This gasket keeps dust and washing water out of the joint between a motor's warm aluminium frame and its terminal box, to IP55. The frame offers an 80 mm square rim, 3.5 mm wide with 7 mm corner radii and hollow inside, and four round bosses of 10 mm that stand 1.6 mm above the rim at ±27 mm along the motor and ±24 mm across it, from the rim's centre; the box's flat floor is screwed down onto these bosses, and the bare metal contact also carries the earth. Six winding leads pass through an opening of 11 x 32 mm, long side across the motor, centred 30.5 mm from the same centre toward the fan, and 3,000 motors are built a year.

The bosses fix the gap at 1.6 mm, so the free choice is the thickness. A 2 mm sheet is squeezed by 0.4 mm, a fifth, however hard the screws are tightened. Nitrile rubber is soft enough to follow the narrow rim.

I cut a full sheet rather than a ring. A ring as narrow as the rim would have nothing to hold it in place while the box is fitted, whereas the sheet drops over the four bosses. Its holes are 10.6 mm, so no rubber gets caught between boss and box, where it would spoil both the stop and the earth contact.

The window matches the opening for the leads and leaves 4 mm of rubber to the outer edge, enough to cover the rim there. The narrowest web, between window and boss hole, is 2.9 mm. A flat outline with five plain openings suits a steel-rule die, which cuts it in one stroke.

The part in FreeCAD (millimetres):

```python
"""Box gasket."""

import FreeCAD as App
import Part
from FreeCAD import Vector

RUBBER_SHEET = 2
BOX = 80
BOX_CORNER = 7
BOX_SCREW = (27, 24)
BOX_STOP = 10
WINDOW = (11, 32)
WINDOW_AT = 30.5


def rectangle(u0, u1, v0, v1):
    return [(u0, v0), (u1, v0), (u1, v1), (u0, v1)]


def corners(u, v):
    return rectangle(-u, u, -v, v)


def rounded_plate(length, width, radius, x=0):
    """A sheet centred on (x, 0), with its upright edges rounded."""
    plate = Part.makeBox(length, width, RUBBER_SHEET, Vector(x - length / 2, -width / 2, 0))
    upright = [e for e in plate.Edges if abs(e.CenterOfMass.z - RUBBER_SHEET / 2) < 1e-6]
    return plate.makeFillet(radius, upright)


gasket = rounded_plate(BOX, BOX, BOX_CORNER)
window = rounded_plate(*WINDOW, 4, x=WINDOW_AT)
holes = [
    Part.makeCylinder(BOX_STOP / 2 + 0.3, RUBBER_SHEET, Vector(x, y, 0))
    for x, y in corners(*BOX_SCREW)
]
gasket = gasket.cut([window] + holes)

result = gasket
Part.show(result)
```
